Where a rover's wheel bracket turns from a horizontal arm down into an upright, cables pass the corner and need shelter from thrown sand. Measure u outward from the steering axis and w up from the axle. The arm is 80 mm wide, lies between w = 424 and 448 and ends at u = 214; a raised ring on it reaches u = 59. The upright, equally wide, has its outer face at u = 142, and a lower cover ends at w = 290. Flat side plates on both flanks have 3.4 mm holes at (190, 408) and (156, 370). A cable post, 10 mm thick, rises from the arm at u = 98 with a 12.5 mm loom on its inner side. The part must go on from outside after the post is fitted. Four a year.

This shape wraps round an arm's end, follows a slope and runs down an upright. At four a year I print it in PA12 powder, which needs no mould and no supports.

A 3 mm skin lies over the arm from u = 60 outward, hooks round its end with 0.3 mm of play and returns below it. From there a sloping band about 18 mm thick closes the corner between the side plates. That thickness gives the thread-forming screws solid nylon: two 2.3 mm holes in each flank, 9 mm deep. Below, the cover thins to 5 mm over the upright and stops 0.5 mm short of the lower cover.

The top skin has an 18 mm slot, open toward the steering axis. Through it the cover slides past the post and the loom, so neither has to be taken off.

The cover is 79.4 mm wide, 0.3 mm less on each flank than the arm and the upright. At their full 80 mm it would have no play between the side plates. Powder prints of this size vary by about 0.3 mm, and a wide one would jam there or hold the plates off their seats.

The part in build123d (millimetres):

```python
"""Knee cover. x is u and y is w, so y is up; z = 0 is the middle of the arm's width."""

from build123d import *

CUT = Mode.SUBTRACT
PILOT = {2.9: 2.3, 4.2: 3.3}  # holes for thread-forming screws in nylon
UPRIGHT_OUT = 142
BRACKET_W = 80
BRACKET_Z = 424
TOP_ARM_T = 24
TOP_ARM_L = 214
TOP_RING_D = 118
GUSSET_FOOT = 342
GUSSET_COVER_SCREWS = [(190, 408), (156, 370)]
COVER_T = 5
COVER_SEAM = 290
CABLE_POST_U = 98


def facing(spot, way):
    return Plane(origin=spot, z_dir=way).location


def outline(points, plane=Plane.XY, r=0):
    with BuildSketch(plane) as sketch:
        with BuildLine():
            Polyline(*points, close=True)
        make_face()
        if r:
            fillet(sketch.vertices(), r)
    return sketch.sketch


def prism(points, z0, z1, r=0, plane=Plane.XY, mode=Mode.ADD):
    extrude(outline(points, plane.offset(z0), r), z1 - z0, dir=plane.z_dir, mode=mode)


def block(x0, x1, y0, y1, z0, z1, r=0, mode=Mode.ADD):
    prism([(x0, y0), (x1, y0), (x1, y1), (x0, y1)], z0, z1, r, mode=mode)


def pegs(d, spots, way, length, mode=Mode.ADD):
    with Locations(*[facing(p, way) for p in spots]):
        Cylinder(d / 2, length, align=(Align.CENTER, Align.CENTER, Align.MIN), mode=mode)


def drilled(d, spots, way, depth, kind="through"):
    """Holes that start at spots; kind: through, blind, flat, milled, reamed or reamed blind."""
    pegs(d, spots, way, depth, CUT)
    if kind == "reamed blind":
        pegs(d - 0.2, spots, way, depth + 1, CUT)


# 0.3 of play on each flank, as a wide print would hold the side plates off their seats
half, top, end, face = BRACKET_W / 2 - 0.3, BRACKET_Z + TOP_ARM_T + 0.3, TOP_ARM_L + 0.3, UPRIGHT_OUT + COVER_T
lip = TOP_RING_D / 2 + 1
with BuildPart() as cover:
    prism([(UPRIGHT_OUT, COVER_SEAM + 0.5), (face, COVER_SEAM + 0.5), (face, GUSSET_FOOT), (end + 3, BRACKET_Z - 2), (end + 3, top), (end, top + 3), (lip, top + 3), (lip, top),
           (end, top), (end, BRACKET_Z - 0.3), (end - 20, BRACKET_Z - 0.3), (UPRIGHT_OUT, GUSSET_FOOT + 22)], -half, half)
    block(0, CABLE_POST_U + 33, top, top + 3, -9, 9, mode=CUT)
    for s in (-1, 1):
        drilled(PILOT[2.9], [(*p, s * half) for p in GUSSET_COVER_SCREWS], (0, 0, -s), 9, "blind")

result = cover.part
```
